Behind the smoked visor of a toy robot lies the white floor of its helmet, which would show through. Something has to hide it and give the two lit eyes a clean outline.

Requirements, from the middle of the face:

- The floor is a flat disc, 39.55 mm across.
- The visor's rim, 36.6 to 39.4 mm across, comes down to 1.2 mm above the floor and should hold the part.
- LEDs shine through two windows in the floor, each 8 mm wide and 7 mm high, 6 mm to each side and 2 mm above the middle.
- Two posts of the visor, at most 4.75 mm across, pass through, 14.4 mm to each side and 2 mm above the middle.
- No load and no motion. It is used indoors.
- 200,000 a year.

It only has to be black, flat and opaque, so it is a plain disc moulded in black ABS. At 1.2 mm it fills the gap under the visor's rim and is trapped there without any fastening of its own. The sizes leave no squeeze, so as the mouldings vary it is either clamped or slightly loose; rim and posts keep it in place both ways.

The disc is 39.2 mm across, which leaves about 0.2 mm a side so that it drops into the recess. The eyes are rounded slots 7 mm wide and 6 mm high. They are 1 mm smaller each way than the windows behind them, so the black edge draws the eye's outline and the white edge of the window stays hidden. The holes for the posts are 5 mm, at least 0.12 mm clear all round. Both faces are flat, and pins on the core form all four holes, so the mould needs no slides.

The part in CadQuery (millimetres):

```python
"""Eye mask. Y runs up and Z forward from the middle of the helmet; the floor that the mask lies on is at FACE_Z."""

import cadquery as cq

BOSS_D = 4.6
LEFT, RIGHT = 1, -1
VISOR_R = 19.7
FACE_Z = 12.5
MASK_T = 1.2
EYE_Y, EYE_SIZE = 2, (7, 6)
EYES, VISOR_POSTS = ([(s * x, EYE_Y) for s in (LEFT, RIGHT)] for x in (6, 14.4))

mask = (
    cq.Workplane("XY", origin=(0, 0, FACE_Z))
    .circle(VISOR_R - 0.1)
    .extrude(MASK_T)
    .pushPoints(EYES)
    .slot2D(*EYE_SIZE)
    .cutThruAll()
    .pushPoints(VISOR_POSTS)
    .circle(BOSS_D / 2 + 0.2)
    .cutThruAll()
)

result = mask
```
